We need the vessel that stores warm oil for a filling machine: at least 0.5 L, at 70 °C, under air pressure that a safety valve limits to 2 bar. The oil is for consumption.

All heights are from the top of the shelf in which the vessel hangs.
- The shelf is 120 mm wide and has a 105 mm hole. Four M5 screws at ±44 mm, square about the axis, clamp lid and vessel to it.
- The lid is flat, 140 mm in diameter. Its seal ring presses on the vessel between diameters 107 and 115.
- Two suction tubes, 30 mm off the axis, end 83.5 mm below the shelf.
- A band heater for a 100 mm cylinder sits from 20 to 70 mm below.

The bench is 115 mm below. Users lift the vessel out to wash it. 120 a year.

Oil for consumption, heat and washing call for 316. At 120 a year a deep-drawing tool wouldn't pay, so the pot is spun from a round blank, 1.5 mm thick, and annealed between stages.

It is 100 mm outside for the heater and 90 mm deep, which holds about 0.6 L. The floor lies 5 mm below the suction tubes, so little oil is left behind.

At 2 bar the wall sees 0.2 x 48.5/1.5 = 6.5 MPa. The flat floor governs: as a clamped disc, 0.75 x 0.2 x (48.5/1.5)² = 157 MPa, under the roughly 185 MPa where 316 yields at 70 °C. An 11 mm inside radius at the corner shortens the flat part and is easy to wipe.

The radius under the rim, 2.25 mm, clears the shelf's hole, and the rim is flat before the seal begins. At 140 mm it matches the lid and stands 10 mm out over each side of the shelf as a grip. At 70 °C its bare steel burns a hand within seconds, so vessel and oil must cool below 45 °C before anyone lifts it out.

The model, in FreeCAD:

```python
"""Oil pot."""

import math

import FreeCAD as App
import Part
from FreeCAD import Vector

DOWN = Vector(0, 0, -1)
SIDES = (-1, 1)
CLEARANCE = {3: 3.4, 4: 4.5, 5: 5.5, 6: 6.6}  # ISO 273, medium


def grid(a, b):
    return [(i * a, j * b) for i in SIDES for j in SIDES]


POT_D = 100
POT_H = 90
POT_RIM = 140
POT_WALL = 1.5
POT_KNUCKLE = 12
POT_NECK = 3
LID_H = 8
LID_BOLTS = grid(44, 44)
LID_SCREWS = [Vector(x, y, POT_WALL + LID_H) for x, y in LID_BOLTS]  # thumb screws, in the pot's frame


def clearance_holes(seats, d, grip):
    """Holes for the shanks."""
    return [Part.makeCylinder(CLEARANCE[d] / 2, grip, seat, DOWN) for seat in seats]


r, half = (POT_D - POT_WALL) / 2, POT_WALL / 2


def skin(offset):
    """One side of the sheet, from the axis to the rim, so far outwards from its middle."""
    x = r + offset
    bottom = half - POT_H - offset
    top = half - offset
    knuckle = POT_KNUCKLE + offset
    neck = POT_NECK - offset
    k = math.sqrt(0.5)

    start = Vector(0, 0, bottom)
    a = Vector(x - knuckle, 0, bottom)
    a_mid = Vector(x - knuckle + k * knuckle, 0, bottom + knuckle - k * knuckle)
    b = Vector(x, 0, bottom + knuckle)
    c = Vector(x, 0, top - neck)
    c_mid = Vector(x + neck - k * neck, 0, top - neck + k * neck)
    d = Vector(x + neck, 0, top)
    end = Vector(POT_RIM / 2, 0, top)
    edges = [
        Part.LineSegment(start, a).toShape(),
        Part.Arc(a, a_mid, b).toShape(),
        Part.LineSegment(b, c).toShape(),
        Part.Arc(c, c_mid, d).toShape(),
        Part.LineSegment(d, end).toShape(),
    ]
    return edges, start, end


outer, outer_start, outer_end = skin(half)
inner, inner_start, inner_end = skin(-half)
rim = Part.LineSegment(outer_end, inner_end).toShape()
axis = Part.LineSegment(inner_start, outer_start).toShape()
profile = Part.Face(Part.Wire(outer + [rim] + inner[::-1] + [axis]))

pot = profile.revolve(Vector(0, 0, 0), Vector(0, 0, 1), 360)
pot = pot.cut(clearance_holes(LID_SCREWS, 5, LID_H + POT_WALL))

result = pot
Part.show(result)
```
